Behind the battery socket of a drone, two bare copper bars share out up to 720 A at 68 V, and this housing must insulate and steady them. Datum: the socket's rear face, its middle, and the top of the lower bar; x runs to the left as seen from behind. Both bars are 180 mm long and 6 mm thick and stand out 20 mm from the face; the upper one's top is 25 mm higher. The socket is 64 mm wide and holds them only near the middle, and cables leave forward beside it, from lugs 65 and 81 mm out on each side. The lugs' bare tongues reach 4 mm ahead of the face, and their barrels, ahead of it too, rise 9.5 mm above the bar's top. Screw heads rise 5 mm above each bar, and terminals 22 mm wide reach 10 mm below, at x -14 under the lower bar and x 14 under the upper one. The socket offers M3 threads at x 14, z -12 and x -14, z 13. A tray lies 20 mm below the datum, and a module 26 mm behind the face. 400 a year.

A loose tool or wet dirt between these bars would short the battery, so each pole gets a room of its own, with a wall of 2 to 2.5 mm between and round them. The material is flame-retardant glass-filled nylon.

The rooms stay open in front for 58 mm on each side of the socket, where the cables leave. The bars' bare edges lie level with the rim there, 19 mm apart, and the lugs stand 4 mm ahead of it, so a tool could bridge the poles if the wall between the rooms ended at the rim. It therefore runs on 10 mm past the rim, 6 mm further than the lugs' bare tongues, and is still 1.9 mm thick at its edge. In the middle it lies 6 to 8.5 mm above the datum, to pass under the upper terminal. At that height it would run into the lower lugs' barrels, so from 33 mm outward on each side it is raised to 11.5 to 14 mm, which clears them by 2 mm. The gap of 1.2 mm that it leaves beside the socket is too narrow for a 2 mm key.

The housing is a box open at the front. It slides over both bars from behind and is held by two long screws, whose bosses stand beside the terminals. It is 53 mm high at its rim and 22.8 mm deep behind it, which leaves 0.8 mm above the tray and about 3 mm before the module.

The bars' ends stand free by 65 mm or more beyond their terminals. Ribs above each bar at 46 mm and below it at 73 mm, with 0.2 to 0.4 mm of play, keep them from swinging and working the joints loose.

It parts at its open rim, with 0.6° of draft, also on the wall that runs on past it, so a plain mould without slides is enough.

The model, in FreeCAD:

```python
"""Bus housing. Goes over both bars from behind and is screwed to the socket: it carries their ends, and puts a wall between the poles and round them.

The origin is the drone's middle, on the floor, with y to the rear and z up; the brief's datum lies at (0, 368, 495)."""

import math

import FreeCAD as App
import Part
from FreeCAD import Vector

CLEAR = {2.5: 2.9, 3: 3.4, 4: 4.5, 5: 5.5, 6: 6.6, 8: 9}
BUS_L = 180
BUS_W = 20
BUS_T = 6
BUS_Y = 378
BUS_TOPS = (495, 520)
BUS_ROOMS, BUS_WALL, BUS_RIBS_X, BUS_SCREWS = ((478.5, 506.5), (503.5, 526)), 2.5, (46, 73), [(14, 483), (-14, 508)]  # a room for each pole, open at the front
BUS_STEP_X, BUS_PAST = 33, 10  # from here outward the wall between the rooms is raised over the lower lugs, and runs on past the rim, so that no tool bridges the poles
SOCKET_Y = BUS_Y - BUS_W / 2
PLUS_Y = Vector(0, 1, 0)
DRAFT = math.tan(math.radians(0.6))


def holes(points, along, d, depth):
    return [Part.makeCylinder(d / 2, depth, Vector(*p), along) for p in points]


def outline(wide, low, high, r, y):
    """A rectangle with round corners, upright at y and centred on x = 0."""
    x = wide / 2 - r
    arcs = []
    for i, (cx, cz) in enumerate([(x, high - r), (-x, high - r), (-x, low + r), (x, low + r)]):
        angles = [math.radians(90 * i + a) for a in (0, 45, 90)]
        arcs.append([Vector(cx + r * math.cos(a), y, cz + r * math.sin(a)) for a in angles])
    edges = []
    for i, arc in enumerate(arcs):
        edges.append(Part.Arc(*arc).toShape())
        edges.append(Part.LineSegment(arc[2], arcs[(i + 1) % 4][0]).toShape())
    return Part.Wire(edges)


def widening(wide, low, high, r, back, deep):
    """A block with round corners that gets wider from the back to the front."""
    g = deep * DRAFT
    return Part.makeLoft([
        outline(wide, low, high, r, back),
        outline(wide + 2 * g, low - g, high + g, r + g, back - deep),
    ], True, True)


def narrowing(x, wide, low, high, back, deep):
    """A block with sharp corners that gets slimmer from the back to the front."""
    g = deep * DRAFT
    x1, x2 = x - wide / 2, x + wide / 2
    return Part.makeWedge(x1 + g, back - deep, low + g, low, x1,
                          x2 - g, back, high - g, high, x2)


BUS_BACK = BUS_Y + BUS_W / 2 + 0.3


def bus_rooms():
    """The room of each pole, with ribs over and under its bar and a boss for a screw."""
    deep = BUS_BACK - SOCKET_Y + BUS_PAST
    (_, ceiling), (floor, _) = BUS_ROOMS
    step = ceiling + BUS_WALL - floor
    over = 1  # steps and ribs reach this far into the wall
    lower_steps = [(0, 2 * (BUS_STEP_X + BUS_WALL), ceiling - step, ceiling + over)]  # the lower room is less high in the middle
    upper_steps = [(s * (BUS_STEP_X + BUS_L / 2), BUS_L, floor - over, floor + step) for s in (1, -1)]  # and the upper one at its ends
    rooms = []
    for (low, high), top, steps in zip(BUS_ROOMS, BUS_TOPS, (lower_steps, upper_steps)):
        room = widening(BUS_L + 1, low, high, 1, BUS_BACK, deep)
        solid_parts = list(steps)
        for s in (1, -1):
            solid_parts.append((s * BUS_RIBS_X[0], 2.2, top + 0.2, high + over))
            solid_parts.append((s * BUS_RIBS_X[1], 2.2, low - over, top - BUS_T - 0.2))
        for x, z in BUS_SCREWS:
            if low < z < high:
                solid_parts.append((x, 8, z - 6, z + 4))
        for x, wide, z1, z2 in solid_parts:
            room = room.cut(narrowing(x, wide, z1, z2, BUS_BACK, deep))
        rooms.append(room)
    return rooms


low, high = BUS_ROOMS[0][0] - BUS_WALL, BUS_ROOMS[1][1] + BUS_WALL
housing = widening(BUS_L + 1 + 2 * BUS_WALL, low, high, 1 + BUS_WALL,
                   BUS_BACK + BUS_WALL, BUS_BACK + BUS_WALL - SOCKET_Y)
# past the rim; the rooms then cut this down to the wall between them and the feet of its ribs
middle = BUS_ROOMS[0][1] + BUS_WALL / 2
for s in (1, -1):
    housing = housing.fuse(narrowing(s * (BUS_STEP_X + BUS_L / 2) / 2, BUS_L / 2 - BUS_STEP_X,
                                     middle - (BUS_WALL + 2) / 2, middle + (BUS_WALL + 2) / 2,
                                     SOCKET_Y, BUS_PAST))
for room in bus_rooms():
    housing = housing.cut(room)
for hole in holes([(x, SOCKET_Y, z) for x, z in BUS_SCREWS], PLUS_Y, CLEAR[3], 30):
    housing = housing.cut(hole)

result = housing
Part.show(result)
```
